Each of a robot's three wrist drives has a small spur stage, and this is its driven wheel: 900 a year.

Take the front face of the pinion shaft's ball bearing as zero and count toward the motor. The shaft is 12 mm in diameter, with a 4 mm key from 2 to 18 mm. A nut on the shaft should clamp your wheel and, through it, the bearing's inner ring, which is 18.4 mm over its face; the outer ring starts at 24.8 mm. From 0 to 10 mm the wheel passes through a fixed ring nut with a 22 mm opening. Beyond that the pocket is 36 mm wide. The driving gear has 20 teeth of module 1, reaches from 12 to 21 mm, and lies 26 mm away. Peak torque is 3.4 Nm at up to 3,125 rpm, in oil.

A 26 mm centre distance with 20 teeth of module 1 calls for 32 teeth, 34 mm over the tips. That leaves 1 mm all round in the pocket.

The wheel is also the spacer that clamps the bearing, so it has a long hub. At 20 mm the hub clears the ring nut's opening by 1 mm a side, covers the inner ring's face and stays off the outer ring. Above the keyway 2.2 mm of wall remain.

The teeth are 8 mm wide, from 13 to 21 mm, 3 mm clear of the pocket's floor. The load is light: 3.4 / 0.016 = 213 N, or about 75 MPa at the tooth root. Wear at speed, not strength, asks for hobbed, case-hardened and ground 16MnCr5. Bore and keyway run through, so the wheel is broached in one pass.

The model, in FreeCAD:

```python
"""Wrist wheel. z runs from the motor toward the bearing, whose front face lies at z = 64."""

import FreeCAD as App
import Part
from FreeCAD import Vector
from math import acos, cos, degrees, pi, radians, sin, tan

Z = Vector(0, 0, 1)
EDGE = 0.5  # lead-in chamfer of seats and spigots


def polar(r, angle):
    return Vector(r * cos(radians(angle)), r * sin(radians(angle)), 0)


KEY_RISE = {4: 1.8, 5: 2.3, 8: 3.3, 10: 3.3}  # DIN 6885: hub keyway depth by key width
SPUR_MODULE = 1
SPUR_WHEEL = 32
BACKLASH = 0.06  # in modules, on each spur wheel
SPUR_FROM = 43
SPUR_TO = 51
PAIR_FROM = 64
PINION_BEARING = (12, 32, 10)
PINION_KEY = (16, 4)
HUB_D = 20


def flank(module, teeth, r, backlash):
    """Half the angle of an involute tooth at radius r, in degrees."""
    pressure, pitch = radians(20), module * teeth / 2
    roll = acos(min(1, pitch * cos(pressure) / r))
    return degrees((pi / 2 - backlash) / teeth + tan(pressure) - pressure - tan(roll) + roll)


def spur_outline(module, teeth, backlash=BACKLASH):
    """Involute teeth, the first on the x axis."""
    pitch = module * teeth / 2
    root, tip = pitch - 1.25 * module, pitch + module
    low = max(pitch * cos(radians(20)), root + 0.3 * module)
    side = [(r, flank(module, teeth, r, backlash)) for r in (low, (low + tip) / 2, tip)]
    foot, step, edges = side[0][1] + degrees(0.15 * module / root), 360 / teeth, []
    for k in range(teeth):
        up, down = ([polar(r, k * step + way * a) for r, a in side] for way in (-1, 1))
        start, end = polar(root, k * step - foot), polar(root, k * step + foot)
        curves = [
            Part.LineSegment(start, up[0]),
            Part.Arc(*up),
            Part.LineSegment(up[2], down[2]),
            Part.Arc(*down[::-1]),
            Part.LineSegment(down[0], end),
            Part.LineSegment(end, polar(root, (k + 1) * step - foot)),
        ]
        edges += [curve.toShape() for curve in curves]
    return Part.Face(Part.Wire(edges))


def keyway(d, width, z0, z1):
    """A hub's keyway to DIN 6885."""
    return Part.makeBox(d / 2 + KEY_RISE[width], width, z1 - z0, Vector(0, -width / 2, z0))


bore = PINION_BEARING[0]
bore_r, hub_r = bore / 2, HUB_D / 2
tip_r = SPUR_MODULE * (SPUR_WHEEL + 2) / 2

# The rim stands proud of the teeth; its chamfers run out past their tips.
rim_r = tip_r + SPUR_MODULE
rim_edge = rim_r - tip_r + EDGE
profile = [
    (tip_r - EDGE, SPUR_FROM),
    (rim_r, SPUR_FROM + rim_edge),
    (rim_r, SPUR_TO - rim_edge),
    (tip_r - EDGE, SPUR_TO),
    (hub_r, SPUR_TO),
    (hub_r, PAIR_FROM - EDGE),
    (hub_r - EDGE, PAIR_FROM),
    (bore_r + EDGE, PAIR_FROM),
    (bore_r, PAIR_FROM - EDGE),
    (bore_r, SPUR_FROM + EDGE),
    (bore_r + EDGE, SPUR_FROM),
]
points = [Vector(r, 0, z) for r, z in profile]
blank = Part.Face(Part.makePolygon(points + points[:1])).revolve(Vector(0, 0, 0), Z, 360)

width = SPUR_TO - SPUR_FROM
teeth = spur_outline(SPUR_MODULE, SPUR_WHEEL).extrude(Z * width)
teeth.translate(Z * SPUR_FROM)
gaps = Part.makeCylinder(rim_r + SPUR_MODULE, width, Z * SPUR_FROM).cut(teeth)

wheel = blank.cut(gaps)
wheel = wheel.cut(keyway(bore, PINION_KEY[1], SPUR_FROM, PAIR_FROM))

result = wheel.removeSplitter()
Part.show(result)
```
